This cover closes a drone's belly under the nose, ahead of the battery, and holds three optical parts. Millimetres; x aft, z up from the floor.
- Room: x -50.5 to -28; the battery starts there. Continue its outline, 35.9 wide at z 17.3, with the underside rising from about z 1.5 to z 10 at the front.
- Frame above: underside z 17.3. 1.4 × 4 screws come down from z 18.3 at (-45, ±9.5). Two lugs 3 × 1.6, 1.2 deep, at (-32.3, ±16).
- Flow camera: board 9 × 10 at x -39, underside z 10.5, with a 5 mm lens looking down. It must not turn.
- Infrared emitter: 3 mm case, 0.9 flange, foot at (-47.5, 0, 13.2), aimed forward and 20° down.
- Infrared receiver: 3 mm dome pointing down at x -31.8, flange on z 4.4.
- Battery plug: 11 wide at y -6.5, x -32.3 to -28.3, down to z 11; pushed forward as the battery slides home.
- Boards above need air.
- 100,000 a year.

The cover's main task is to aim three optical parts, so their seats are moulded into the shell itself, in ABS with 1.1 mm walls. It parts at the rim.

The flow camera lies on a round boss with a 5.2 mm window that widens downward, out of its view. Two ribs stand 0.05 mm from the board's sides and keep it from turning. The left rib runs aft to 0.1 mm from the battery plug and backs it when the battery is pushed home.

The emitter's flange lies against a slanted seat that sets the 20°. It drops in through a notch in the front rim. The receiver has a 3.1 mm hole, so its dome looks out below the skin.

The screws enter two 3.4 mm bosses with 1.1 mm pilots, and bite 3 mm. The frame's lugs fit just inside the side walls and place the rear end. Four slots of 6 × 1.2 mm let in air.

The part in build123d (millimetres):

```python
"""Belly cover."""

import math
from functools import cache
from build123d import *

SEAM = 23                       # upper shell on lower frame, outside
KEEL = 17.3                     # underside of the lower frame
WALL = 1.1
DRAFT = 1
SHUT_OFF = 3                    # lean of a window's edges, where the halves of the mould shut on each other
GAP = 0.1                       # between mouldings that must not bear on each other
FIRST_STATION, STATION = -91, 13
BELLY = [(13.6, 12), (16.0, 12), (18.2, 12), (18.5, 10.5), (18.4, 5), (18.4, 1), (18.4, 0), (18.4, 0), (18.4, 0), (18.4, 0),
         (18.4, 0), (18.4, 0), (17.8, 0.3), (15.2, 1.5), (12.0, 4)]
BILGE = (5.8, 6.6)              # the belly's bevel: across, high
BELLY_X = (-50, -28.3)          # the belly cover, ahead of the battery
SEAT_PLAY = 0.05                # each side, between a camera's square body and the ribs that clock it
CHARGER_Z = 10
POWER_Y = -6.5
CONTACT_SIZE = (11, 5.2)
BOARD_T = 1
PLUG_LENGTH = 4                 # the battery's plug hangs under the board, through the keel
FLOW, FLOW_X, FLOW_Z = (9, 10), -39, 10.5
BELLY_SCREWS = [(-45, y) for y in (-9.5, 9.5)]
EYE_X, EYE_Z, EYE_DIP = -47.5, 13.2, 20            # infrared emitter under the nose: its foot, and its aim below level, under the tilting camera
EYE_FLANGE = 0.9                # thickness of the flange of a 3 mm lamp case
RECEIVER_X, RECEIVER_Z = -31.8, 4.4                # its dome hangs lower than the drone's motor pods, and sees under them to both sides and ahead
VENT_W, VENT_PITCH = 1.2, 2.4
BELLY_VENT = (-34.5, 10.2)
PILOT_D = 1.1
BOSS_D = 3.4
PILOT_DEPTH = 3.7


def slab(z0, z1, x0=-120, x1=120, y0=-120, y1=120):
    return Solid.make_box(x1 - x0, y1 - y0, z1 - z0, Plane((x0, y0, z0)))


def pin(x, y, d, z0, z1, draft=DRAFT):
    """A round boss or core pin, d across at z0, that tapers toward z1."""
    plane, length = Plane((x, y, z0), z_dir=(0, 0, z1 - z0)), abs(z1 - z0)
    if not draft:
        return Solid.make_cylinder(d / 2, length, plane)
    return Solid.make_cone(d / 2, d / 2 - length * math.tan(math.radians(draft)), length, plane)


def pad(x, y, size, z0, z1, draft=DRAFT, r=0):
    """A rib, pad or pocket of that size at z0, that tapers toward z1."""
    with BuildPart() as block:
        with BuildSketch(Plane((x, y, z0))):
            RectangleRounded(*size, r) if r else Rectangle(*size)
        extrude(amount=z1 - z0, taper=draft)
    return block.part


def across(points, y0=-30, y1=30):
    """The side outline (x, z), from y0 to y1."""
    return Solid.extrude(Face(Wire.make_polygon([(x, y0, z) for x, z in points])), (0, y1 - y0, 0))


def both_sides(shape):
    return [shape, shape.mirror(Plane.XZ)]


def section(x, corners, blends, wall, side):
    """Half a fuselage outline (y, z) from the seam to the middle, set in by wall, blended at its two corners and mirrored."""
    points = [Vector(x, y, z) for y, z in corners]
    ways = [(b - a).normalized() for a, b in zip(points, points[1:])]
    inward = [Vector(0, -w.Z, w.Y) * side for w in ways]
    foot, first, second, middle = (points[0] + inward[0] * wall,
                                   *(p + (m + n) * (wall / (1 + m.dot(n))) for p, m, n in zip(points[1:3], inward, inward[1:])),
                                   points[3] - Vector(0, 0, wall * side))
    foot -= ways[0] * ((foot.Z - SEAM + side) / ways[0].Z)
    half = [(foot, first - ways[0] * blends[0]), (first - ways[0] * blends[0], first, first + ways[1] * blends[0]),
            (first + ways[1] * blends[0], second - ways[1] * blends[1]), (second - ways[1] * blends[1], second, second + ways[2] * blends[1])]
    other = [[Vector(p.X, -p.Y, p.Z) for p in reversed(run)] for run in reversed(half)]
    runs = [*half, (half[-1][-1], middle, other[0][0]), *other, (other[-1][-1], foot)]
    return Wire([Edge.make_line(*run) if len(run) == 2 else Edge.make_bezier(*run) for run in runs])


@cache
def belly(wall=0.0):
    """The fuselage below the seam, before nose and tail are shaped."""
    wires = []
    for k, (half, low) in enumerate(BELLY):
        bilge = half - 0.08 * (SEAM - low - BILGE[1])
        corners = [(half, SEAM), (bilge, low + BILGE[1]), (bilge - BILGE[0], low), (0, low)]
        wires.append(section(FIRST_STATION + k * STATION, corners, (3.4 - 0.4 * wall, 3 - 0.4 * wall), wall, -1))
    return Solid.make_loft(wires)


def between(x0, x1, top):
    """A length of the belly up to the height top, with draft on both ends."""
    return across([(x0 + 0.4, -1), (x1 - 0.4, -1), (x1, top), (x0, top)])


@cache
def belly_room(wall=WALL):
    return belly(wall) & between(BELLY_X[0] + wall, BELLY_X[1] - wall, KEEL)


CONTACT_Z = CHARGER_Z + BOARD_T           # underside of the battery's plug and socket
EYE_AIM = Pos(EYE_X, 0, EYE_Z) * Rot(0, -EYE_DIP, 0)       # the nose emitter looks along -x of this frame


def belly_notches():
    """Seats in the rim for the emitter and for the battery plug."""
    eye = Solid.make_cylinder(1.55, 5, Plane((-4, 0, 0), z_dir=(1, 0, 0))).fuse(pad(-1.5, 0, (5, 3.1), 0, 7, -SHUT_OFF))
    return [EYE_AIM * eye, pad(BELLY_X[1] - 1, POWER_Y, (3, CONTACT_SIZE[0] + 0.6), CONTACT_Z - 0.2, KEEL + 1, -SHUT_OFF)]


def belly_windows():
    """For the flow camera and the infrared receiver."""
    return [pin(FLOW_X, 0, 5.2, FLOW_Z, 0, -2), pin(RECEIVER_X, 0, 3.1, RECEIVER_Z, 0, -DRAFT)]


bosses = [pin(x, y, BOSS_D, KEEL, 0, -DRAFT) for x, y in BELLY_SCREWS] + [pin(FLOW_X, 0, 7.4, FLOW_Z, 0, -2), pad(RECEIVER_X - 0.6, 0, (7, 5.2), RECEIVER_Z, 0, -DRAFT)]
# Two ribs, with a lead-in, clock the flow camera's board; the left one backs the plug when the battery is pushed home
front, behind, top = FLOW_X - FLOW[0] / 2 + 1, BELLY_X[1] - PLUG_LENGTH - GAP, FLOW_Z + 3.5
rib = pad((front + behind) / 2, FLOW[1] / 2 + SEAT_PLAY + 0.53, (behind - front, 1), top, 0, -0.5)
bosses += both_sides(chamfer(rib.faces().sort_by(Axis.Z)[-1].edges(), 0.3))
# The emitter's flange lies on a slanted seat, which aims it
bosses.append(pad(EYE_X, 0, (5, 5.2), KEEL, 0, -DRAFT) & EYE_AIM * slab(-20, 20, x1=-EYE_FLANGE - SEAT_PLAY))
with BuildPart() as cover:
    add(belly())
    add(between(*BELLY_X, KEEL), mode=Mode.INTERSECT)
    add(belly_room().cut(*bosses), mode=Mode.SUBTRACT)
    add([pin(x, y, PILOT_D, KEEL, KEEL - PILOT_DEPTH, 0.5) for x, y in BELLY_SCREWS] + belly_windows(), mode=Mode.SUBTRACT)
    add(belly_notches(), mode=Mode.SUBTRACT)
    with BuildSketch(), Locations([(BELLY_VENT[0], side * BELLY_VENT[1]) for side in (-1, 1)]), GridLocations(0, VENT_PITCH, 1, 2):
        SlotOverall(6, VENT_W)
    extrude(amount=CONTACT_Z, mode=Mode.SUBTRACT)

result = cover.part
```
